A robot's camera head turns on a micro servo that hangs with its output downward. The servo's horn stays still, and this part holds it to a sheet-metal shelf. The datum is the pan axis at the shelf's top.

- Shelf: M2.5 screws at 17.5 mm ahead of and behind the axis, 13 mm to each side. A hole of 8 mm on the axis admits a screwdriver from below.
- Horn: lower face at 5.2 mm. It has a hub of 7 mm and one arm, 5 mm wide and 2 mm thick, reaching 9 mm sideways to a round end of 2.5 mm radius. An M2 x 8 screw fixes it from below.
- The servo's 11.4 mm collar ends at 10.2 mm, and the turning head begins at 12.5 mm.
- Torque: 0.15 N m at stall. The head weighs about 90 g.
- Indoor use; 1,000 a year.

The horn must not turn in its seat, so its shape does the work and the screw only holds it down. A pocket 5.2 mm wide and 18.6 mm long keys the arm. The arm bears on the pocket's side where its round end begins, 6.5 mm from the axis. At stall it presses there with 0.15 / 0.0065 = 23 N, which ABS takes easily.

The pocket sits in an 18 mm pedestal that stops at 10 mm, under the collar. Since the pocket is longer than the pedestal is wide, two ears close its ends. Ears overhang and would need slides in the mould. I open a window in the base under each, and the core forms their undersides from below. The whole piece then parts at its underside, with 1° of draft on the outside.

The base is 42 x 33 x 3 mm, enough to surround the four screws. From below, a hollow leaves 2 mm of plastic under the horn, so the short M2 screw still reaches the servo's thread.

CAD program (CadQuery, mm):

```python
"""Pan foot."""

import cadquery as cq

SIDES = (-1, 1)  # right, left
M2_HOLE = 2.4
M25_HOLE = 2.9
DRAFT = 1
WING_SLOT_X = 17.5
MICRO_HORN_FACE = 15.8
MICRO_ARM = (9, 5)
MICRO_HUB = 7
FOOT_SIZE, FOOT_SCREW_Y, PEDESTAL, PEDESTAL_EARS = (42, 33, 3), 13, (18, 10), (27, 8.5)
FOOT_SCREWS = [(i * WING_SLOT_X, s * FOOT_SCREW_Y) for i in SIDES for s in SIDES]
PAN_EARS_Z, HORN_SEAT = 21, 2  # HORN_SEAT: plastic under a horn's screw


def foot_rooms():
    """The hollow for the horn's screw, and a window under each of the pedestal's ears."""
    seat, (span, width) = PAN_EARS_Z - MICRO_HORN_FACE, PEDESTAL_EARS
    windows = (
        cq.Workplane("XY")
        .pushPoints([(0, s * (span / 2 - 3)) for s in SIDES])
        .rect(width + 0.8, 7)
        .extrude(seat, taper=DRAFT)
    )
    return windows.union(cq.Workplane(obj=cq.Solid.makeCone(5.5, 5.4, seat - HORN_SEAT)))


seat = PAN_EARS_Z - MICRO_HORN_FACE

plate = cq.Sketch().rect(*FOOT_SIZE[:2]).vertices().fillet(3.5).reset()
foot = cq.Workplane("XY").placeSketch(plate).extrude(FOOT_SIZE[2], taper=DRAFT)

pedestal = cq.Workplane("XY").circle(PEDESTAL[0] / 2).extrude(PEDESTAL[1], taper=DRAFT)
ears_outline = cq.Sketch().rect(PEDESTAL_EARS[1], PEDESTAL_EARS[0]).vertices().fillet(2).reset()
ears = (
    cq.Workplane("XY", origin=(0, 0, seat))
    .placeSketch(ears_outline)
    .extrude(PEDESTAL[1] - seat, taper=DRAFT)
)
foot = foot.union(pedestal).union(ears)

recess = (
    cq.Workplane("XY", origin=(0, 0, seat + 1.2))
    .circle(PEDESTAL[0] / 2 - 2)
    .extrude(PEDESTAL[1], taper=-DRAFT)
)
horn_outline = (
    cq.Sketch()
    .slot(2 * MICRO_ARM[0] + 0.6 - (MICRO_ARM[1] + 0.2), MICRO_ARM[1] + 0.2, angle=90)  # keys the horn
    .circle(MICRO_HUB / 2 + 0.1)
    .clean()
)
horn = (
    cq.Workplane("XY", origin=(0, 0, seat))
    .placeSketch(horn_outline)
    .extrude(PEDESTAL[1], taper=-0.6)
)
foot = foot.cut(recess).cut(horn).cut(foot_rooms())

horn_screw = cq.Workplane("XY").circle(M2_HOLE / 2).extrude(seat)
foot_screws = cq.Workplane("XY").pushPoints(FOOT_SCREWS).circle(M25_HOLE / 2).extrude(seat)
foot = foot.cut(horn_screw).cut(foot_screws)

result = foot
```
